One turn of this shaft makes one cycle of a tying machine, 93 a minute. It carries, in mm from the front face of the first hub:

- 0 to 23: mitre gear, bore 17, 5 mm key
- 25 to 39: ball bearing 6303
- 65.7 to 78.4: cam, bore 18, held by a set screw
- 105 to 183: worm box's hollow wheel, bore 18, 6 mm key
- 220 to 230: ball bearing 6003
- 231 to 261: torque limiter, bore 17, 5 mm key

Spacers and shims fill the gaps. The whole row must be clamped endwise, without play. The keys of the mitre gear and the limiter must stand in one line, for they time the crank to the gear.

The worm wheel gives up to 26 N m when stalled. The limiter passes 15 N m to a crank, whose rod pushes sideways with up to 1,000 N at 273 mm. The cabinet is closed but damp. 300 a year.

Bearings and end hubs want 17 mm, the worm box and cam 18. A straight bar can't serve both, so the shaft is 18 mm in the middle and 17 at each end. The steps lie 2.5 mm clear of the bearings: the spacers, not the shoulders, locate the row.

It is 260 mm long, 0.5 mm short of the row at either end, with an M6 thread 15 mm deep in each face. Washers there press on the hubs and clamp everything together.

The hardest place is the limiter's keyseat. The rod's 1,000 N acts 38 mm beyond its start, and counting only the 14 mm core that gives 141 MPa. C45 carries this without hardening. Bare, it rusts in the damp, so the shaft is greased all over before the row goes on; hubs, spacers and end washers then cover it and keep the grease in.

It is turned half from each end, and three keyseats are milled. All seats are then ground in one holding, so that both bearings run true to each other. That takes a centre in each end, and on the sharp mouth of a thread none runs true: the mouths of both M6 threads are countersunk at 60° to 9 mm across. This goes 2.6 mm deep and leaves 12.4 mm of full thread.

The model, in build123d:

```python
"""Main shaft. Z runs along it from front to rear; the front face of the first hub lies at Z = -105. Bare C45: greased all over before the row goes on."""

from math import acos, atan2, cos, degrees, radians, sin
from build123d import *

def polar(radius, angle, about=(0, 0)):
    return Vector(about) + Vector(radius * cos(radians(angle)), radius * sin(radians(angle)))


def heading(way):
    return degrees(atan2(way.Y, way.X))


T1_5 = 1.52
T3 = 3.04
T5 = 4.76
T6 = 6.35
T8 = 7.94
T10 = 9.53
T13 = 12.7
T16 = 15.88
T19 = 19.05
T25 = 25.4
END_PLAY, PRESS, LEAD_IN = 0.1, 0.02, 0.5
PLAIN, THREAD, GROUND = "plain", "thread", "ground"
RELIEFS = {5: (0.65, 2), 6: (0.8, 2.5), 8: (1, 3.2), 12: (1.3, 3), 16: (1.5, 4)}  # at the end of a thread: depth as DIN 76, width
UNDERCUTS = (0.1, 1), (0.2, 2)  # DIN 509 E, to 10 across and above: depth, width
PITCH = {3: 0.5, 4: 0.7, 5: 0.8, 6: 1, 8: 1.25, 12: 1.75, 16: 2}
WASHER_T, SHIM_RING_T = 1.6, 1
TAP_L = {4: 9, 5: 12, 6: 15, 8: 14}
CENTRE_D = 9  # across the mouth of the centres for grinding
KEYS = {11: (4, 2.5, 1.8), 17: (5, 3, 2.3), 18: (6, 3.5, 2.8), 20: (6, 3.5, 2.8)}  # DIN 6885: width, depth in shaft, in hub
BALL_W = 9
ROD_END_L = 30
ROD_ENGAGED = 10
CORD_SLOT_END = -66
NEEDLE_SHAFT_D = 19.95
TUBE_FRONT = -110
NEEDLE_SHIMS = 4
NEEDLE_SHIM_T = 0.5
NEEDLE_SHIM_PACK = NEEDLE_SHIMS * NEEDLE_SHIM_T
HUB_REAR = TUBE_FRONT - END_PLAY - NEEDLE_SHIM_PACK
TAPER_START = HUB_REAR + 1
MOTOR = Vector(39, 158)
WORM_CENTRES = 40
MAIN = Vector(75, MOTOR.Y - WORM_CENTRES)
GEARBOX_Y = MOTOR.X
FRONT_BLOCK_Y = -80
REAR_BLOCK_Y = 106
LONG_ROD_L = 342
ROD_Y = 168
REAR_BLOCK_OUT = REAR_BLOCK_Y + T19
LIMITER_Y = REAR_BLOCK_OUT + SHIM_RING_T
LIMITER_L = 30
LIMITER_END = LIMITER_Y + LIMITER_L
ROD_SEAT_Y = ROD_Y - BALL_W / 2
BALL_PAD_T = 2
CAM = Vector(-124, MAIN.Y)
MITRE_FRONT = 19
MITRE_BACK = 42
MAIN_BLOCK_X, LEFT_BLOCK_X = 118, -135  # inner faces
MAIN_OUT, LEFT_OUT = MAIN_BLOCK_X + T19, LEFT_BLOCK_X - T25
HOOK_X = CORD_SLOT_END
HOOK_SHAFT_D = 7.96
NECK_D = 13
NECK_H = 2.5
JAW_ROLLER_BORE = 3.2
JAW_ROLLER_H = 4
ROLLER_SEAT_D = 3
ROLLER_SEAT_L = 5
HOUSING_X = (-20, 12)
SHOE_Z = -83
SUPPORT_X = HOOK_X + HOUSING_X[0] - T25
TILT_ROD_X = SUPPORT_X - WASHER_T - BALL_W / 2
LEVER_X = TILT_ROD_X - BALL_W / 2 - WASHER_T - T10
TILT_ROLLER_W = 10
TILT_BUSH_BORE = 9
SHORT_ROD_L = 82
TILT_EYE_D = T19
SPRING_GROOVE = (SUPPORT_X - LEFT_BLOCK_X) / 2
SPRING_GROOVE_D = 4
HOLDER_X = HOOK_X + 28
HOLDER_FLANGE, HOLDER_GROOVE = 2, 3
KEEPER_PITCH = T1_5 + T3
HOLDER_GROOVES = [HOLDER_FLANGE + HOLDER_GROOVE / 2 + k * KEEPER_PITCH for k in range(2)]
KEEPER_X, KEEPER_T = HOLDER_X + HOLDER_GROOVES[0] - T1_5 / 2, KEEPER_PITCH + T1_5
FORK_ROOT_X = 26
KEEPER_SEAT_X = KEEPER_X + KEEPER_T + WASHER_T + END_PLAY
GEAR_W = 8
GEAR_X = MAIN_OUT + 1
STAR_X = GEAR_X + GEAR_W + 1
GENEVA_L = 27
MITRE_KEY = (MITRE_FRONT + MITRE_BACK) / 2
MAIN_KEYS = [(17, CAM.X + MITRE_KEY, 18), (18, GEARBOX_Y, 50), (17, LIMITER_Y + LIMITER_L / 2, 22)]
CORE = (76, 92, 118)
SPOOL_POST_X = -62
CONE_X = -38
CONE_RIM = 7
CONE_END = CONE_X + 2 * CONE_RIM + CORE[2]
BRAKE_X = -42
PRESSER_CLIP, BRAKE_COLLAR, CLIP_GROOVE = T13 + 2 * END_PLAY, BRAKE_X - END_PLAY - SPOOL_POST_X - T5, 0.75
BRAKE_CLIP, ROD_THREAD_L, NEEDLE_ROD_L = BRAKE_COLLAR + T13 + 2 * END_PLAY, ROD_ENGAGED + 8, LONG_ROD_L - 2 * (ROD_END_L - ROD_ENGAGED)
SHAFTS = {
    "Main shaft": (CAM.X + MITRE_FRONT + 0.5, (17, FRONT_BLOCK_Y + 16.5, GROUND), (18, REAR_BLOCK_OUT - 12.5, GROUND), (17, LIMITER_END - 0.5, GROUND)),
    "Cam shaft": (LEFT_OUT - 22, (16, LEFT_OUT + 1, THREAD), (17, MAIN_OUT + GENEVA_L - 3, GROUND), (16, MAIN_OUT + GENEVA_L + 22, THREAD)),
    "Needle shaft": (TAPER_START, (NEEDLE_SHAFT_D, ROD_SEAT_Y - BALL_PAD_T, GROUND)),
    "Needle rod": (0, (6, ROD_THREAD_L, THREAD), (9, NEEDLE_ROD_L - ROD_THREAD_L), (6, NEEDLE_ROD_L, THREAD)),
    "Tilt shaft": (0.5, (15, T25, GROUND), (T19, LEVER_X - LEFT_OUT), (15.03, LEVER_X + T10 - LEFT_OUT, GROUND)),
    "Tilt rod": (0, (6, ROD_THREAD_L, THREAD), (T6, SHORT_ROD_L - ROD_END_L + ROD_ENGAGED + 4), (6, 86, THREAD)),
    "Tilt eye": (-18, (8.03, 0, GROUND), (TILT_EYE_D, 13)),
    "Tilt roller pin": (-9, (8.03, 0, GROUND), (TILT_BUSH_BORE - 0.05, TILT_ROLLER_W + 4 * END_PLAY, GROUND), (T13, TILT_ROLLER_W + 1.9)),
    "Star shaft": (-5, (T13, 0), (8, STAR_X + T8 - 2 - MAIN_BLOCK_X, GROUND), (8, STAR_X + T8 + 11 - MAIN_BLOCK_X, THREAD)),
    "Holder shaft": (HOLDER_X, (12, FORK_ROOT_X + 8, GROUND), (T16, MAIN_BLOCK_X - 8), (12, GEAR_X + GEAR_W, GROUND)),
    "Knotter hook": (SHOE_Z, (HOOK_SHAFT_D, END_PLAY, GROUND), (NECK_D, NECK_H)),
    "Jaw roller pin": (-0.7, (4.5, 0), (JAW_ROLLER_BORE - 0.05, JAW_ROLLER_H + 2 * END_PLAY, GROUND), (ROLLER_SEAT_D + PRESS / 2, JAW_ROLLER_H + ROLLER_SEAT_L - END_PLAY, GROUND)),
    "Presser shaft": (-15, (5.03, 0, GROUND), (4.96, PRESSER_CLIP), (4, PRESSER_CLIP + CLIP_GROOVE), (4.96, PRESSER_CLIP + 2.5)),
    "Presser stud": (-8, (5, 0, THREAD), (T6, 18), (5, 41, THREAD)),
    "Spring post": (-10, (5, 0, THREAD), (T8, SPRING_GROOVE - 1), (SPRING_GROOVE_D, SPRING_GROOVE + 1), (T8, SPRING_GROOVE + 3)),
    "Keeper screw": (-10, (5, 0, THREAD), (5.95, KEEPER_SEAT_X - KEEPER_X + END_PLAY), (7, KEEPER_SEAT_X - KEEPER_X + 3)),
    "Spool spindle": (-21, (8, 0, THREAD), (12, CONE_END + 14 - SPOOL_POST_X - T5, GROUND)),
    "Brake pivot": (-12, (6, 0, THREAD), (T13, BRAKE_COLLAR), (7.9, BRAKE_CLIP), (6, BRAKE_CLIP + CLIP_GROOVE), (7.9, BRAKE_CLIP + 2.5)),
}
UP = (0, 0, 1)
DOWN = (0, 0, -1)
CUT = Mode.SUBTRACT
STANDING = (Align.CENTER, Align.CENTER, Align.MIN)


def seat(point, way):
    """The piece's Z points that way."""
    return Plane(Vector(point), z_dir=way).location


def outline(corners):
    """A polygon; a third number rounds that corner."""
    corners = [tuple(c) for c in corners]
    with BuildSketch() as sketch:
        Polygon(*[c[:2] for c in corners], align=None)
        for c in corners:
            if len(c) > 2 and c[2]:
                fillet(sketch.vertices().sort_by_distance((*c[:2], 0))[0], c[2])
    return sketch.sketch


def belt(*circles):
    """The outline that a belt takes round circles (centre, radius), given anticlockwise."""
    circles = [(Vector(c), r) for c, r in circles]
    pairs = list(zip(circles, circles[1:] + circles[:1]))
    normals = [heading(b - a) - degrees(acos((ra - rb) / (b - a).length)) for (a, ra), (b, rb) in pairs]
    with BuildSketch() as sketch:
        with BuildLine():
            for k, ((a, ra), (b, rb)) in enumerate(pairs):
                before, after = normals[k - 1], normals[k]
                ThreePointArc(polar(ra, before, a), polar(ra, before + (after - before) % 360 / 2, a), polar(ra, after, a))
                Line(polar(ra, after, a), polar(rb, after, b))
        make_face()
    return sketch.sketch


def slot(a, b, width):
    return belt((a, width / 2), (b, width / 2))


def slab(sketch, z0, z1, mode=Mode.ADD, plane=Plane.XY):
    return extrude(plane.offset(z0) * sketch, z1 - z0, dir=plane.z_dir, mode=mode)


def turned(profile, mode=Mode.ADD):
    """Revolves (radius, z) corners about Z."""
    revolve(Plane.XZ * outline(profile), Axis.Z, mode=mode)


def lands(name):
    """The steps of a shaft as (diameter, start, end, kind)."""
    z0, *steps = SHAFTS[name]
    return [(d, start, end, *(kind or [PLAIN])) for start, (d, end, *kind) in zip([z0, *[step[1] for step in steps]], steps)]


def land_end(d, kind, z, inward, neighbour):
    """Corners at one end of a step: a lead-in where it is free, a relief where a thread or a ground seat meets a shoulder."""
    if kind == THREAD and neighbour >= d or kind == GROUND and neighbour > d + 0.5:
        depth, width = RELIEFS[d] if kind == THREAD else UNDERCUTS[d > 10]
        return [(d / 2 - depth, z), (d / 2 - depth, z + inward * width), (d / 2, z + inward * width)]
    if neighbour >= d - 1 or neighbour and kind == PLAIN:
        return [(d / 2, z)]
    lead = RELIEFS[d][0] if kind == THREAD else 0.3 if neighbour or d < 6 else LEAD_IN
    return [(d / 2 - lead, z), (d / 2, z + inward * lead)]


def shaft(name):
    steps, profile = lands(name), []
    sizes = [0, *[step[0] for step in steps], 0]
    for (d, start, end, kind), before, after in zip(steps, sizes, sizes[2:]):
        profile += land_end(d, kind, start, 1, before) + land_end(d, kind, end, -1, after)[::-1]
    turned([(0, profile[0][1]), *profile, (0, profile[-1][1])])


def peg(d, length, points, way, mode=Mode.ADD):
    with Locations(*[seat(p, way) for p in points]):
        Cylinder(d / 2, length, align=STANDING, mode=mode)


def drill(d, depth, points, way):
    peg(d, depth, points, way, CUT)


def tap(d, depth, points, way, spare=3):
    """A blind thread, drilled so many pitches deeper."""
    drill(round(d - PITCH[d], 1), depth + spare * PITCH[d], points, way)
    drill(d, depth, points, way)


def centre(d, points, way):
    """A 60 degree countersink, so far across at its mouth."""
    with Locations(*[seat(p, way) for p in points]):
        Cone(d / 2, 0, d * cos(radians(30)), align=STANDING, mode=CUT)


def keyseat(d, z, length, angle=0):
    width, depth, _ = KEYS[d]
    reach = (length - width) / 2
    slab(slot((0, z - reach), (0, z + reach), width), d / 2 - depth, d, CUT, Plane.YZ.rotated((0, 0, angle)))


with BuildPart() as piece:
    shaft("Main shaft")
    for key in MAIN_KEYS:
        keyseat(*key)
    tap(6, TAP_L[6], [(0, 0, SHAFTS["Main shaft"][0])], UP)
    tap(6, TAP_L[6], [(0, 0, SHAFTS["Main shaft"][-1][1])], DOWN)
    centre(CENTRE_D, [(0, 0, SHAFTS["Main shaft"][0])], UP)
    centre(CENTRE_D, [(0, 0, SHAFTS["Main shaft"][-1][1])], DOWN)

result = piece.part
```
